Inside a flat motorised stage, bundles of ten thin PTFE-covered leads, 2.4 mm across, have to be anchored to aluminium plates. One bundle forms a rolling loop between a fixed and a moving plate, which shift 140 mm against each other, so the clamp must take the tug and not chafe. The leads are already laid in place when it is fitted.

Each plate has an M2.5 thread 4.5 mm to one side of the bundle's centre line. In the loop's channel, 24 mm wide, a clamp on the floor and one on the plate above pass each other. Their bundles run 4 mm from opposite walls, with the threads on the inner side. From floor to upper plate is 5.5 mm, screw heads included.

The leads carry up to 120 V. It is dry there, 20 to 40 °C. Four per stage makes 800 a year.

Because the leads are laid first, the clamp cannot be a closed ring. It is a saddle, open underneath, set over the bundle and screwed down. The channel is 2.4 mm wide and 2.3 mm high with a round top, so it presses the 2.4 mm bundle lightly on to the plate without a sharp ridge. The rolling loop flexes the leads against the channel's two ends at every stroke, and square edges there would chafe them. The channel's edges at both ends are therefore rounded to 0.5 mm, for which the 1.2 mm roof and the 1.6 mm side wall leave room.

The passing clamps limit the size. The body reaches 2.8 mm beyond the bundle's centre on the wall side and 7.2 mm on the screw side. That leaves 1.2 mm to the wall and 1.6 mm between two clamps as they pass. At 3.5 mm high, plus 1.4 mm of button head, it clears the opposite plate by 0.6 mm.

The 8 mm length gives the bundle a straight grip of 7 mm between the rounded ends, and the 2.9 mm hole passes an M2.5 screw.

PA12 insulates and has no metal edge to cut the leads' covering. Powder printing makes 800 pieces of about 0.2 cm³ a year without a mould.

CAD program (CadQuery, mm):

```python
"""Cable clamp."""

import cadquery as cq

CLEAR = {2: 2.4, 2.5: 2.9, 3: 3.4, 4: 4.5, 5: 5.5, 6: 6.6}
CLAMP_H = 3.5
LOOM_D = 2.4
LOOM_Z = 1.1
MOUTH_R = 0.5  # the rolling loop flexes the leads against the channel's ends
CLAMP_SCREW = (0, 4.5)

body = (
    cq.Workplane("XY", origin=(0, 2.2, 0))
    .box(8, 10, CLAMP_H, centered=(True, True, False))
    .edges("|Z")
    .fillet(1)
)

# a saddle, set over the leads once they are laid
saddle = (
    cq.Workplane("YZ")
    .moveTo(-LOOM_D / 2, 0)
    .lineTo(-LOOM_D / 2, LOOM_Z)
    .threePointArc((0, LOOM_Z + LOOM_D / 2), (LOOM_D / 2, LOOM_Z))
    .lineTo(LOOM_D / 2, 0)
    .close()
    .extrude(4, both=True)
)

screw_hole = (
    cq.Workplane("XY")
    .pushPoints([CLAMP_SCREW])
    .circle(CLEAR[2.5] / 2)
    .extrude(CLAMP_H)
)

# the rounding runs on from the arch down both sides of the channel
clamp = body.cut(saddle).faces("|X").edges("%CIRCLE").fillet(MOUTH_R)

result = clamp.cut(screw_hole)
```
